Needed: 300 a year of a support for the top of a sheet end cover on an outdoor cleaning robot.

The datum is the mounting plate's face (Y = 0, outward positive), the centre line (X = 0) and the cover's underside (Z = 0).

- The cover, about 1 kg, is held by two M5 screws from above at X ±92, Y 42. They need threads, since nobody can reach under the cover.
- Foam above the cover pushes it down; it must not sink.
- The plate has two M6 through holes at X ±14, Z -25.
- A pulley, 51 mm in diameter, turns about X 98, Z -35 and ends at Y 28. Its belt runs from Y 10.5 outward, below and beside the M6 holes.
- Rain and dust get in from below.

Two screw points 184 mm apart must be reached from two bolts only 28 mm apart, over a turning pulley. One piece of 2 mm 304 stainless with a single bend does this and needs no coating.

The leg is 54 mm wide and lies flat on the plate, so leg and bolt heads stay between the plate and the belt. The top runs out from it and spreads into two arms. At their tips these lie between Y 30 and 54, beyond the pulley's end, so the cover screws come down in free space. Where an arm crosses above the pulley, its underside is still 7.5 mm clear.

The arms carry 6.4 mm holes for press-in M5 nuts, which makes the cover a one-sided job. The nuts must be of the hardened kind made for stainless sheet; ordinary ones are too soft to bite into 304. The leg has 6.6 mm holes for M6. The top face lies directly under the cover and supports it against the foam.

CAD program (CadQuery, mm):

```python
"""Cover bracket. Top face on Z = 0, its leg on the plate at Y = 0."""

import math

import cadquery as cq

HOOD_H = 202
HOOD_T = 1.2
HOOD_UNDER = HOOD_H - HOOD_T
COVER_T = 1
LAP_POST_L = 4
LAP_GAP = LAP_POST_L - HOOD_T
LOW_COVER_TOP = HOOD_UNDER - LAP_GAP
COVER_SCREW_X, COVER_SCREW_Y = 92, 1727
BRACKET_T = 2
COVER_BRACKET_NECK, COVER_BRACKET_X, COVER_BRACKET_Z = 54, 14, 172
PLATE_Y = 1675
END_PLATE_T = 10
PLATE_OUT = PLATE_Y + END_PLATE_T
CLEAR = {3: 3.2, 4: 4.5, 5: 5.5, 6: 6.6, 8: 9}  # clearance holes
CLINCH_HOLE = 6.4
SIDES = (-1, 1)


def both_sides(half):
    """One half of an outline, completed by its mirror image."""
    return [*half, *[(-x, y) for x, y in reversed(half)]]


def flange(bend, width, t, bottom):
    """A square bend of inner radius t and its straight leg, from the sheet's edge at Y = bend down to Z = bottom."""
    c = math.sqrt(0.5)
    inner = bend - t
    return (
        cq.Workplane("YZ")
        .moveTo(bend, 0)
        .threePointArc((bend - bend * c, -bend + bend * c), (0, -bend))
        .lineTo(0, bottom)
        .lineTo(t, bottom)
        .lineTo(t, -bend)
        .threePointArc((bend - inner * c, -bend + inner * c), (bend, -t))
        .close()
        .extrude(width / 2, both=True)
    )


bend, reach, arm = 2 * BRACKET_T, COVER_SCREW_Y - PLATE_OUT, 12
drop = LOW_COVER_TOP - COVER_T - COVER_BRACKET_Z

top = (
    cq.Workplane("XY")
    .polyline(both_sides([
        (COVER_BRACKET_NECK / 2, bend),
        (COVER_BRACKET_NECK / 2, reach - 2 * arm),
        (COVER_SCREW_X + arm, reach - arm),
        (COVER_SCREW_X + arm, reach + arm),
    ]))
    .close()
    .extrude(-BRACKET_T)
    .edges("|Z")
    .filter(lambda e: e.Center().y > bend + 1)
    .fillet(4)
    .faces(">Z")
    .workplane(origin=(0, 0, 0))
    .pushPoints([(s * COVER_SCREW_X, reach) for s in SIDES])
    .hole(CLINCH_HOLE)
)

leg_holes = (
    cq.Workplane("XZ")
    .pushPoints([(s * COVER_BRACKET_X, -drop) for s in SIDES])
    .circle(CLEAR[6] / 2)
    .extrude(-BRACKET_T)
)

result = top.union(flange(bend, COVER_BRACKET_NECK, BRACKET_T, -(drop + 11))).cut(leg_holes)
```
